Job: the seat on top of a gantry's side plate, on which the cross beam is bolted. Two a machine, 120 a year.

Datum: centre of the joint, on the seat's top face; x outboard, in mm.
- Below: an upright plate 12.7 thick, centred at x = -70, with a level seat 88 long. A 9.5 thick rib runs outward from it under y = 0. Both are welded on. In front of the seat the upright steps up against the cap's edge (y = -44 on the right side, 44 on the left), to 0.7 above the top face.
- Above: the beam's flat pad, with M8 threads at x = ±35, y = ±23. Screws come from below.
- The beam must be free to shift 1 mm any way while the gantry is run in. It is then fixed for good by two 6 mm pins at x = 0, y = ±23.
- A sheet cover lies against x = 63.5 and needs one M5 thread there, at y = 0 and 6.35 below the top.
- Load: 700 N downward at the centre, and 1.2 kN along x.
- The top must be true to the gantry's sole after welding.

Adjustment first, location afterwards: that order shapes the holes. The M8 screws pass through 10 mm holes, which gives the beam its 1 mm each way, and washers bridge them. Once the gantry runs freely, the two 6 mm holes are drilled and reamed through cap and pad together and pinned. The program draws them finished, but they are left out of the laser cut: holes made beforehand could lie 1 mm apart, and a reamer would not bring them into line.

The cap is S235 plate, laser-cut to 153 x 88 from 15 mm and finished at 12.7. It starts 14 mm inboard of the upright, which leaves a ledge for the weld, and ends at the cover. Its thickness also takes the cover's M5 thread in the end face.

From the upright's face the load has a lever of 64 mm: 45 N m on an 88 x 12.7 section is 19 MPa, even without the rib.

Welding pulls the plate out of true. The top is therefore milled afterwards, with the upright standing on its sole. That takes off the spare 2.3 mm, and the cutter stops at the upright's step.

The part in build123d (millimetres):

```python
"""Upright cap. Its wide bolt holes let the gantry take the rails' span; the dowel holes, drawn finished, are only then drilled and reamed through cap and pad together."""

import math
from build123d import *

X, Y, Z = Vector(1, 0, 0), Vector(0, 1, 0), Vector(0, 0, 1)
SIDES = (-1, 1)
CUT = Mode.SUBTRACT
SKIN = 1.52
THICK = 12.7
CAP_X, CAP_W, JOINT_X, JOINT_HOLE = -20, 88, 70, (35, 23)
COVER_OUT = 135


def span(size, middle=0):
    return middle - size / 2, middle + size / 2


def four(x, y, z=0):
    return [(a * x, b * y, z) for a in SIDES for b in SIDES]


def at(point, z=Z, x=None):
    return Plane(Vector(point), x_dir=x or (Y if abs(Vector(z).X) > 0.999 else X - Vector(z) * Vector(z).X), z_dir=z).location


def bosses(points, way, d, length, mode=Mode.ADD):
    with Locations(*(at(p, way) for p in points)):
        Cylinder(d / 2, length, align=(Align.CENTER, Align.CENTER, Align.MIN), mode=mode)


def holes(points, way, d, depth):
    bosses(points, way, d, depth, CUT)


def outline(points, radius=0):
    """A sketch through the points; a third number rounds that corner."""
    with BuildSketch() as sketch:
        Polygon(*(p[:2] for p in points), align=None)
        radii = {tuple(p[:2]): p[2] if len(p) > 2 else radius for p in points}
        for r in sorted(set(radii.values()) - {0}):
            fillet([v for v in sketch.vertices() if any(radii[p] == r and math.dist(p, (v.X, v.Y)) < 1e-4 for p in radii)], r)
    return sketch.sketch


def oblong(u, v, radius=0):
    return outline([(u[0], v[0]), (u[1], v[0]), (u[1], v[1]), (u[0], v[1])], radius)


def prism(sketch, way, reach, mode=Mode.ADD):
    """Extrudes a sketch along X (drawn in y, z), Y (drawn in x, z) or Z (drawn in x, y)."""
    plane = Plane.YZ if way == X else Plane.XZ if way == Y else Plane.XY
    extrude(Pos(way * reach[0]) * (plane * sketch), reach[1] - reach[0], dir=way, mode=mode)


with BuildPart() as piece:
    prism(oblong((CAP_X - JOINT_X, COVER_OUT - SKIN - JOINT_X), span(CAP_W), 2), Z, (-THICK, 0))
    holes(four(*JOINT_HOLE), -Z, 10, THICK)
    holes([(0, s * JOINT_HOLE[1], 0) for s in SIDES], -Z, 6, THICK)
    holes([(COVER_OUT - SKIN - JOINT_X, 0, -THICK / 2)], -X, 5, 14)

result = piece.part
```
